- Carries a dust bag in a vacuum station and feeds air down into it.
- Datum: x from the middle of the bag's inlet; y = 0 at the bay's back wall, positive forward; z = 0 at the underside of the bag's plate, at the wall.
- Wall port: 50 x 15 mm, x = ±25, z = 6.1 to 21.1. The part is fixed on the wall around it.
- Bag plate: 68 wide, 2 thick, on a neck 55 wide; slid in from the front. It drops by 0.5° toward the front.
- Bag inlet: 38 mm, centre at y = 54, facing up.
- Seal between part and plate: foam ring 48 x 38, 4 mm thick, to be squeezed by about 30%.
- Load: a full bag, 7 N.
- Room: ceiling at z = 22.1 at the wall, up to 1 mm higher in front; forward to y = 99; x = ±75.
- Dusty air under suction. 60,000 a year.

One piece has to be both duct and rail, because the seal works only if the mouth and the plate keep their distance. ABS, injection moulded from the front, does that; one slide forms the downward mouth.

The duct is a flat box with a passage 50 x 13.9 mm at the wall and walls of 1.6 to 2 mm. The ceiling allows no more height. Its mouth is 38 mm, with a 48 mm seat that follows the plate's slope, 2.8 mm above it: 4 mm foam is squeezed by 30%.

Two C-shaped channels take the plate's edges with 0.2 mm at each side. Their slot is 2.45 mm high at the wall and opens to nearly 4 at the front, which helps the hand find it. The lips are 5.2 mm wide and thin to 1.2 mm in front. With 3.5 N on each side the stress is about 18 N·mm / 18 mm³ = 1 MPa.

The model, in OpenSCAD:

```openscad
// Bag holder. The feed duct with its mouth facing down, and two channels whose lips carry the bag's plate.
// Drawn in the station's coordinates: the brief's datum lies at x = 86, y = 204, z = 359.9, and forward is -y.

$fn = 96;
eps = 0.01;

WALL = 2;
TOWER_DRAFT = 0.5;
BAG_FRONT = 100;
BAG_Z = [192, 355];
BAY_BACK = 204;
HANGER_AT = [BAG_FRONT + 1, BAG_Z[1] + 2];
BAG_NECK = 3;
BAG_SEAL_D = 48;
BAG_SEAL_GAP = 2.8;
BAG_INLET = [86, 150];
BAG_INLET_D = 38;
FEED = [61, 111, 366, 381];

function run(height, angle) = height * tan(angle);

x0 = FEED[0];
x1 = FEED[1];
z0 = FEED[2];
z1 = FEED[3];
rail = BAG_Z[1] + 1 + BAG_NECK + run(BAY_BACK - HANGER_AT[0], TOWER_DRAFT);
nose = BAG_INLET[1] - BAG_SEAL_D / 2 - 3;
channel = [[-3, 6.1], [1.5, 2.4], [8.2, 2.4], [8.2, -0.05], [3, -0.05],
           [3, -2.65], [11.3, -2.65], [11.3, 5.4], [-3, 8.1]];

// The inward normal of the edge from a to b, in a counterclockwise outline.
function inward(a, b) = [a[1] - b[1], b[0] - a[0]] / norm(b - a);

// The outline with every edge moved in by d, its corners kept sharp.
function inset(points, d) =
    let (n = len(points))
    [for (i = [0 : n - 1])
        let (a = inward(points[(i + n - 1) % n], points[i]),
             b = inward(points[i], points[(i + 1) % n]))
        points[i] + d * (a + b) / (1 + a * b)];

// Extrudes a counterclockwise outline; its sides lean in by the draft.
module drafted_poly(points, height, lean) {
    n = len(points);
    end = inset(points, run(height, lean));
    polyhedron(
        points = concat([for (p = points) [p[0], p[1], 0]],
                        [for (p = end) [p[0], p[1], height]]),
        faces = concat([[for (i = [0 : n - 1]) i]],
                       [[for (i = [n - 1 : -1 : 0]) n + i]],
                       [for (i = [0 : n - 1]) [i, n + i, n + (i + 1) % n]],
                       [for (i = [0 : n - 1]) [i, n + (i + 1) % n, (i + 1) % n]]),
        convexity = 4);
}

// Extrudes a rectangle with rounded corners; its sides lean in by the draft.
module drafted_rect(xa, xb, ya, yb, r, height, lean) {
    hull()
        for (x = [xa + r, xb - r], y = [ya + r, yb - r])
            translate([x, y, 0])
                cylinder(h = height, r1 = r, r2 = r - run(height, lean));
}

// Stands a profile in x and z at the given y, and extrudes it forward.
module front(y) {
    translate([0, y, 0]) rotate([90, 0, 0]) children();
}

// Tilts the bag, so that its plate drops by 0.5° toward the front, parallel to the lips that it slides on.
module on_hanger() {
    translate([0, HANGER_AT[0], HANGER_AT[1]])
        rotate([TOWER_DRAFT, 0, 0])
            translate([0, -HANGER_AT[0], -HANGER_AT[1]])
                children();
}

// The face of the holder's mouth, which looks down on the bag's plate.
module bag_seat() {
    on_hanger()
        translate([BAG_INLET[0], BAG_INLET[1], BAG_Z[1] + 1 + BAG_NECK + WALL + BAG_SEAL_GAP])
            children();
}

module holder() {
    difference() {
        union() {
            front(BAY_BACK)
                drafted_rect(x0 - 1.6, x1 + 1.6, z0 - 1.6, z1 + 0.9, 2, BAY_BACK - nose, TOWER_DRAFT);
            for (side = [1, 0])
                translate([(x0 + x1) / 2, 0, 0])
                    mirror([side, 0, 0])
                        translate([(x1 - x0) / 2 + 1, 0, rail])
                            front(BAY_BACK)
                                drafted_poly(channel, BAY_BACK - nose, TOWER_DRAFT);
            bag_seat()
                cylinder(h = 2, r1 = BAG_SEAL_D / 2, r2 = BAG_SEAL_D / 2 + run(2, 3));
        }
        front(BAY_BACK + eps)
            drafted_rect(x0, x1, z0 + 0.2, z1 - 0.9, 1, BAY_BACK - nose - WALL + eps, TOWER_DRAFT);
        translate([BAG_INLET[0], BAG_INLET[1], rail])
            cylinder(h = z0 + 2 - rail, d = BAG_INLET_D);
    }
}

holder();
```
